- Frame inside a model aircraft's foam body that carries battery and electronics; 30,000 a year.
- Datum: x from the centre plane, y aft from the nose, z up from the wing's chord plane, in mm.
- Foam ledge at z = 3, open above. It starts at x = ±17.7; walls stand at ±19 at y = 85, ±24.5 at y = 110, ±27.6 at y = 150 and ±22.8 at y = 178.5.
- Battery: 30 wide, 15 high, y = 58 to 118, underside at z = -7, 49 g, may be slightly oversize; held by a 10 mm strap at y = 99.
- Flight board, above: holes at x = ±11.6, y = 134.4 and 175.6; its grommets rest at z = 7.
- Motor board, below: top at z = -3, holes at (±8.6, 125) and (±15, 180). Its battery socket, 10.2 x 5.2, rises at y = 125; plugging in pushes down with 20 N. A six-core link to the flight board rises straight up from it at x = -14.8, y = 122.5 to 129.5.
- Belly cover: its front screw needs a firm end at y = 108, z = -20.

One ABS moulding with 1 mm walls lies on the foam ledge, glued, so it spreads every load over soft material. Cross beams reach out almost to the foam walls and locate it sideways.

The battery hangs in a trough 32.4 mm wide, 1.2 mm clear on each side for an oversize one. The trough's floor runs on forward under the battery's nose, and a slot at each side keeps the strap. Windows in the floor save weight.

The hardest load is the battery plug. The socket stands between two of the motor board's screws, and a rib 3.5 mm high runs across the deck on each side of it. With 10 N to each side and 9.1 mm from ledge to screw, the two ribs share 91 N mm, about 12 MPa with the deck under them.

Posts of 3.8 mm carry both boards. A longer one goes down to z = -20 for the belly's screw, cored out above the thread to keep its wall even.

CAD program (FreeCAD, mm):

```python
"""Tray."""

import FreeCAD as App
import Part
from FreeCAD import Vector
from math import copysign, cos, radians, tan

WALL = 1.0
DRAFT = 1.0
FIT = 0.1  # glue line, and room round a located piece
BELLY_SCREW_Y = (108, 237)
WASHER_SEAT = -11.6
WELL_MOUTH = [(7, 50, 5), (17, 76, 40), (24.5, 110, 60), (28.2, 150, 60), (22, 183, 5)]  # wider above the ledge that bears the tray
LEDGE_Z = 3
BATTERY_Y, BATTERY_Z, BATTERY = 88, -7, (30, 60, 15)  # so far forward, the centre of mass lies ahead of the neutral point at y = 165
BATTERY_ROOM = 1.2
STRAP_Y = 99
STRAP_W = 10
CRADLE_Y = (85, BATTERY_Y + BATTERY[1] / 2 + 1.6)  # the tray's trough; its floor reaches on under the battery's nose
CRADLE_NOSE = (6, 68)
TRAY_HALF, TRAY_END, TRAY_OPEN = 21.5, 182, 17.2  # rails, and the room between them
TRAY_BEAMS, BEAM_HALF = [(CRADLE_Y[1], 137), (173, 178.5)], 26.2  # they locate the tray between the well's walls
BOARD_T = 0.8
POWER_Y, POWER_SCREW_X = 125, 8.6  # the battery's socket stands between two screws, and between two ribs
RIB_Y, RIB_T, RIB_H = (CRADLE_Y[1] + 0.25, POWER_Y + 4.9), 1.1, 3.5
MOTOR_BOARD_Y = 158
MOTOR_BOARD_Z = -3.8
MOTOR_BOARD_HOLES = [(hand * x, y) for x, y in ((POWER_SCREW_X, POWER_Y - MOTOR_BOARD_Y), (15, 22)) for hand in (-1, 1)]
FLIGHT_BOARD_Y = 155
FLIGHT_BOARD_Z = 7.9
FLIGHT_BOARD_HOLES = [(x, y) for y in (-20.6, 20.6) for x in (-11.6, 11.6)]
GROMMET_LIP = 0.9
SKID_SEAT = -20
BELLY_POSTS = list(zip(BELLY_SCREW_Y, (SKID_SEAT, WASHER_SEAT)))
XT30 = (10.2, 5.2)
PILOT_D = 1.35
BOSS_D = 3.8


def both(half):
    """The corners of an outline that is symmetric about x = 0."""
    return [*half, *[(-p[0], *p[1:]) for p in reversed(half) if p[0]]]


def outline(corners, grow=0, z=0):
    """A wire at z through convex, counterclockwise corners (x, y) or (x, y, radius), grown all round."""
    points = [Vector(p[0], p[1], z) for p in corners]
    paths = []
    for i, corner in enumerate(corners):
        u = (points[i] - points[i - 1]).normalize()
        v = (points[(i + 1) % len(points)] - points[i]).normalize()
        inward = (v - u).normalize()
        half = u.getAngle(v) / 2
        point = points[i] - inward * (grow / cos(half))
        if len(corner) > 2:
            radius = corner[2] + grow
            reach = radius * tan(half)
            paths.append((point - u * reach, point + inward * (radius / cos(half) - radius), point + v * reach))
        else:
            paths.append((point,))
    edges = []
    for path, following in zip(paths, paths[1:] + paths[:1]):
        if len(path) == 3:
            edges.append(Part.Arc(*path).toShape())
        edges.append(Part.makeLine(path[-1], following[0]))
    return Part.Wire(edges)


def oblong(x0, x1, y0, y1, radius=0):
    return [(x, y, radius) if radius else (x, y) for x, y in ((x0, y0), (x1, y0), (x1, y1), (x0, y1))]


def plate(corners, grow=0):
    """The outline as a plate on the ledge."""
    return Part.Face(outline(corners, grow, LEDGE_Z)).extrude(Vector(0, 0, WALL))


def prism(corners, z0, z1, draft=DRAFT):
    """The outline at z0, drawn to z1; it narrows by the draft, or widens if that is negative."""
    grow = -abs(z1 - z0) * tan(radians(draft))
    return Part.makeLoft([outline(corners, 0, z0), outline(corners, grow, z1)], True, True)


def post(x, y, d, z0, z1, draft=DRAFT):
    """A drafted pin or hole, d across at z0."""
    height = abs(z1 - z0)
    return Part.makeCone(d / 2, d / 2 - height * tan(radians(draft)), height, Vector(x, y, z0), Vector(0, 0, copysign(1, z1 - z0)))


def pilot(x, y, z0, z1):
    """A hole for a thread-forming screw, with its lead-in at z0."""
    return post(x, y, PILOT_D, z0, z1, 0.5).fuse(post(x, y, PILOT_D + 0.5, z0, z0 + copysign(0.4, z1 - z0), 45))


def pair(*shapes):
    return [*shapes, *(shape.mirror(Vector(0, 0, 0), Vector(1, 0, 0)) for shape in shapes)]


BATTERY_NOSE = BATTERY_Y - BATTERY[1] / 2


def post_core(y, seat, top):
    """A belly post is hollow above its screw."""
    return post(0, y, 2, top, seat + 7, 0.5)


def cradle(wall=0):
    """The room for the battery, open to the front, or with a wall the trough round it."""
    half = BATTERY[0] / 2 + BATTERY_ROOM + wall
    return prism(oblong(-half, half, CRADLE_Y[0] if wall else BATTERY_NOSE, CRADLE_Y[1] + wall), BATTERY_Z - wall, LEDGE_Z + WALL, -DRAFT)


def make_tray():
    """Hidden frame that lies on the well's ledge: the battery hangs in its trough, the flight board stands above it, motor board and belly hang below."""
    deck, floor, half = LEDGE_Z + WALL, BATTERY_Z - WALL, BATTERY[0] / 2
    (_, front), (rear, notch), (post_y, post_seat) = *TRAY_BEAMS, BELLY_POSTS[0]
    slot, strap = XT30[1] / 2 + 0.8, STRAP_W / 2 + 0.7

    tray = plate(oblong(-TRAY_HALF, TRAY_HALF, CRADLE_Y[0], TRAY_END))
    tray = tray.fuse([plate(oblong(-BEAM_HALF, BEAM_HALF, *beam)) for beam in TRAY_BEAMS]).removeSplitter()
    tray = tray.common(plate(both(WELL_MOUTH), -FIT))
    for opening in (
        oblong(-TRAY_OPEN, TRAY_OPEN, front, rear, 2),
        oblong(-8.5, 8.5, front - 4.5, rear, 2),
        oblong(-12.5, 12.5, notch, TRAY_END + 3, 2),
        # windows for the battery's socket, and for the link's cores, which rise straight from their contacts
        oblong(-XT30[0] / 2 - 0.8, XT30[0] / 2 + 0.8, POWER_Y - slot, POWER_Y + slot, 1),
        oblong(-TRAY_OPEN, -POWER_SCREW_X - 2.7, POWER_Y - slot, RIB_Y[1] - FIT, 1),
    ):
        tray = tray.cut(plate(opening))

    tray = tray.fuse(cradle(WALL)).removeSplitter()
    tray = tray.cut(cradle())
    tray = tray.fuse(prism(both([(*CRADLE_NOSE, 3), (half - 3, CRADLE_Y[0] + 1)]), BATTERY_Z, floor)).removeSplitter()

    # slots that keep the strap, and lightening windows
    tray = tray.cut(pair(prism(oblong(half + FIT, TRAY_OPEN + 0.2, STRAP_Y - strap, STRAP_Y + strap), deck + 1, floor - 1, -0.5)))
    windows = [oblong(2.5, half - 2.5, CRADLE_Y[0] + 4, post_y - 3, 2), oblong(4, half - 2, post_y + 3, CRADLE_Y[1] - 2, 2)]
    tray = tray.cut(pair(*[prism(window, BATTERY_Z, floor, -DRAFT) for window in windows]))
    tray = tray.cut(prism(oblong(-4, 4, CRADLE_NOSE[1] + 4, CRADLE_Y[0], 2), BATTERY_Z, floor, -DRAFT))

    # two ribs carry the push on the battery's plug to the ledge
    tray = tray.fuse([prism(oblong(-TRAY_HALF - 1.5, TRAY_HALF + 1.5, y, y + RIB_T), deck, deck + RIB_H) for y in RIB_Y]).removeSplitter()

    for x, y in FLIGHT_BOARD_HOLES:
        tray = tray.fuse(post(x, FLIGHT_BOARD_Y + y, BOSS_D, FLIGHT_BOARD_Z - GROMMET_LIP, deck, -DRAFT))
        tray = tray.cut(pilot(x, FLIGHT_BOARD_Y + y, FLIGHT_BOARD_Z - GROMMET_LIP, LEDGE_Z - 1))
    for x, y in MOTOR_BOARD_HOLES:
        tray = tray.fuse(post(x, MOTOR_BOARD_Y + y, BOSS_D, LEDGE_Z, MOTOR_BOARD_Z + BOARD_T))
        tray = tray.cut(pilot(x, MOTOR_BOARD_Y + y, MOTOR_BOARD_Z + BOARD_T, LEDGE_Z))

    tray = tray.fuse(post(0, post_y, BOSS_D, post_seat, floor, -0.5))
    tray = tray.cut(pilot(0, post_y, post_seat, post_seat + 6))
    tray = tray.cut(post_core(post_y, post_seat, BATTERY_Z + 1))
    return tray.removeSplitter()


result = make_tray()
Part.show(result)
```
